- A machine cabinet needs a member along each side, directly under its table, to tie front and rear corner posts together.
- The posts' facing sides are 697.6 mm apart. The posts are 38.1 mm wide, and their outer faces must stay flush with this member.
- On top: a 25.4 mm steel table plate, welded on.
- On the inner side, two cross members 25.4 mm high and 76.2 mm wide butt against it, centred 443.8 and 648.8 mm behind the front post. Their tops also touch the table.
- Below: a service opening at least 560 mm high. Its lower edge is 593.5 mm under the table plate.
- Load: a sixth of the 600 kg machine, 1,000 N, taken at mid-length.
- Dry factory air; 200 a year.

Height is what is scarce here. The opening leaves at most 33.5 mm under the table, so a 38.1 mm square tube would cut it to 555 mm and fail. A steel tube 38.1 wide and 25.4 high leaves 568 mm. It is also as wide as the posts and as high as the cross members, so all faces line up for welding.

With a 6.35 mm wall and 3 mm corners its section modulus is 3,667 mm³. A load of 1,000 N at the middle of 697.6 mm gives 174 N m and 48 MPa in the tube alone, well under the 235 MPa yield. The table plate welded on top lowers that further.

The tube is sawn to 697.6 mm. Both ends are closed by the posts, so a 3.5 mm vent is drilled at mid-length in the underside, where neither table nor cross members cover it.

The part in CadQuery (millimetres):

```python
"""Top side rail, along z from the front post; +y points down, so the vent is in the underside."""

import cadquery as cq

CAB_D = 850
TUBE, FLAT_TUBE, DEEP_TUBE, TUBE_WALL, TUBE_R, VENT = 38.1, 25.4, 76.2, 6.35, 3, 3.5  # DEEP_TUBE is the corner posts' depth from front to back
SIDE_OPENING = CAB_D - 2 * DEEP_TUBE

length = SIDE_OPENING
h = FLAT_TUBE
w = TUBE
vent_at = length / 2

result = (
    cq.Workplane("XY")
    .rect(w, h)
    .extrude(length)
    .edges("|Z")
    .fillet(TUBE_R)
    .faces(">Z")
    .workplane(origin=(0, 0, length))
    .rect(w - 2 * TUBE_WALL, h - 2 * TUBE_WALL)
    .cutThruAll()
    .copyWorkplane(cq.Workplane("XZ", origin=(0, h / 2, vent_at)))
    .circle(VENT / 2)
    .cutBlind(TUBE_WALL)
)
```
